A small robot arm stands on a flat machined plate inside a test station. Its shoulder axis has to lie 150 mm above that plate, but the arm puts it only 135 mm above its own foot. Design the piece that goes between.

Datum: the arm's vertical axis on the plate, x forward.

- The foot reaches from x = −88 to 44 and y = ±60.
- Four M6 screws pass from the foot into the plate at x = −74 and 14, y = ±52.
- Two Ø5 dowels, pressed into the plate, locate the foot at (−30, −52) and (−10, 52).
- Tilting moment: up to 16.6 N m.
- The arm must return to the same place after removal.
- 20 a year.

The height follows from the two shoulder figures: 150 − 135 = 15 mm. I make it a solid plate of 6061-T6, since any give here moves the probe at the arm's end.

It has the foot's full outline, with 32 mm corners in front and 12 mm behind, so the foot is supported right to its edge. Milling gives two flat, parallel faces and the holes in the same job.

The screws pass through four Ø6.6 holes. Across their 88 mm spacing the tilt pulls with 16.6 / 0.088 = 190 N, shared by two screws. They don't need to locate anything: the dowels run through two reamed Ø5.05 holes, with 0.05 mm play. Those holes are staggered, so the riser can't go on back to front.

CAD program (OpenSCAD, mm):

```openscad
// Arm riser.

$fn = 96;

RISER_T = 15;
BASE_R = 44;
BASE_BACK = -88;
SOLE_W = 120;
SOLE_SCREWS = [for (x = [-74, 14], y = [-52, 52]) [x, y]];
SOLE_DOWELS = [[-30, -52], [-10, 52]];
CLEAR_6 = 6.6;
eps = 0.01;


// A sketch through corners (u, v, size): size rounds that corner.
module outline(corners) {
    hull()
        for (c = corners)
            translate([c[0] - sign(c[0]) * c[2], c[1] - sign(c[1]) * c[2]])
                circle(c[2]);
}


// Through holes at spots (u, v).
module holes(spots, diameter, depth) {
    for (p = spots)
        translate([p[0], p[1], -eps])
            cylinder(d = diameter, h = depth + 2 * eps);
}


module sole(thickness) {
    w = SOLE_W / 2;
    difference() {
        linear_extrude(thickness)
            outline([[BASE_BACK, -w, 12], [BASE_R, -w, 32], [BASE_R, w, 32], [BASE_BACK, w, 12]]);
        holes(SOLE_SCREWS, CLEAR_6, thickness);
        holes(SOLE_DOWELS, 5.05, thickness);
    }
}


sole(RISER_T);
```
